The stem of a radiator valve carries the push of a cap or thermostatic head down to the disc. Heights are from its contact face with the disc's carrier, with the valve open.
- Carrier: brass, with a blind 2.0 mm hole, 2.6 mm deep; to be fixed for good.
- Lower seal: 3.8 × 1.25 mm O-ring in a 6.0 mm pocket, 1.2 to 2.9 mm up; 4.0 mm guide above it to 3.7 mm.
- Return spring: up to 38 N, under a 4.3 mm bore washer whose top is at 14.5 mm. A DIN 6799 size 3.2 ring, 0.6 mm thick, holds it.
- Upper seal: same O-ring size and pocket, 16.6 to 18.3 mm up; 4.0 mm guide to 23 mm.
- Upper tip at 28.1 mm, pushed with 130 N.
- Travel: 3.1 mm downward.
- Wet, to 120 °C, for years of small movements; 100,000 a year.

Two rubber rings run on this surface for years, so it must stay smooth and not corrode. I use 303 stainless bar, which turns well, and grind it to 3.95 mm. That slides in the 4.0 mm guides and squeezes the rings 18%.

Only short features are turned. Both ends taper to 3.45 mm over 0.8 mm, so they enter the O-rings without cutting them. A pin 2.4 mm long and 2.02 mm across, knurled after turning, presses into the carrier's hole. The shoulder around it takes the push less the spring's 38 N: 92 N on 6.1 mm² is 15 MPa.

The snap ring's groove is 3.2 mm across at its floor and ends 15.1 mm up. That is 1.5 mm below the upper seal with the valve open, and the gap only grows as the stem goes down, so the groove never reaches the rubber.

The part in CadQuery (millimetres):

```python
"""Spindle."""

from math import radians, tan
import cadquery as cq

EDGE = 0.3  # small chamfers
HEAD_Z = 23.5
LEDGE_Z = 12
SEAT_Z = 1
SEAT_D = 9
LAND = 0.8
POCKET_L = 2.9
CAP_Z = 17.2
CAP_H = 21.8
CAP_ROOF = 3.5
CLOSING = 11.5  # the spindle's tip over the bearing face when the disc meets the seat, as an M30 x 1.5 head needs it
STROKE = 2.5
PRESS = 0.02  # press seats as turned; a straight knurl then raises them by 0.15, and is not drawn
SPINDLE_D, TIP_D, TIP_L, PIN_D, PIN_L = 3.95, 3.45, 0.8, 2, 2.4
PLATE_H = 3.2
DISC_D = 10.5
DISC_RIM = 2.5
DISC_SLOPE = 20
WASHER = (4.3, 8, 0.5)  # ISO 7092 M4
CLIP, CLIP_GROOVE = (3.2, 7, 0.6), 0.65  # DIN 6799
SPRING_L = 10.3
TO_SEAT = CAP_Z + CAP_H - CAP_ROOF - HEAD_Z - CLOSING  # the cap stands this far short of shutting the valve
PUSHED = STROKE - TO_SEAT
SEAT_EDGE = SEAT_D / 2 + EDGE
SPINDLE_Z = SEAT_Z + TO_SEAT + (DISC_D / 2 - SEAT_EDGE) * tan(radians(DISC_SLOPE)) + DISC_RIM + PLATE_H
SPINDLE_L = CAP_Z + CAP_H - CAP_ROOF - SPINDLE_Z
ROOF = SPINDLE_Z + PUSHED - LEDGE_Z
SPRING_SEAT = ROOF + POCKET_L + LAND
CLIP_SEAT = SPRING_SEAT - ROOF + SPRING_L + WASHER[2]
SPINDLE_END = [(PIN_D / 2 - 0.1, -PIN_L), ((PIN_D + PRESS) / 2, EDGE - PIN_L), ((PIN_D + PRESS) / 2, 0), (TIP_D / 2, 0), (SPINDLE_D / 2, TIP_L)]
SPINDLE_TIP = [(TIP_D / 2, SPINDLE_L), (SPINDLE_D / 2, SPINDLE_L - TIP_L)]

groove = (
    cq.Workplane("XY", origin=(0, 0, CLIP_SEAT + CLIP[2] - CLIP_GROOVE))
    .circle(CLIP[1] / 2)
    .circle(CLIP[0] / 2)
    .extrude(CLIP_GROOVE)
)

spindle = (
    cq.Workplane("XZ")
    .polyline([(0, -PIN_L)] + SPINDLE_END + SPINDLE_TIP[::-1] + [(0, SPINDLE_L)])
    .close()
    .revolve(360, (0, 0), (0, 1))
    .cut(groove)
)

result = spindle
```
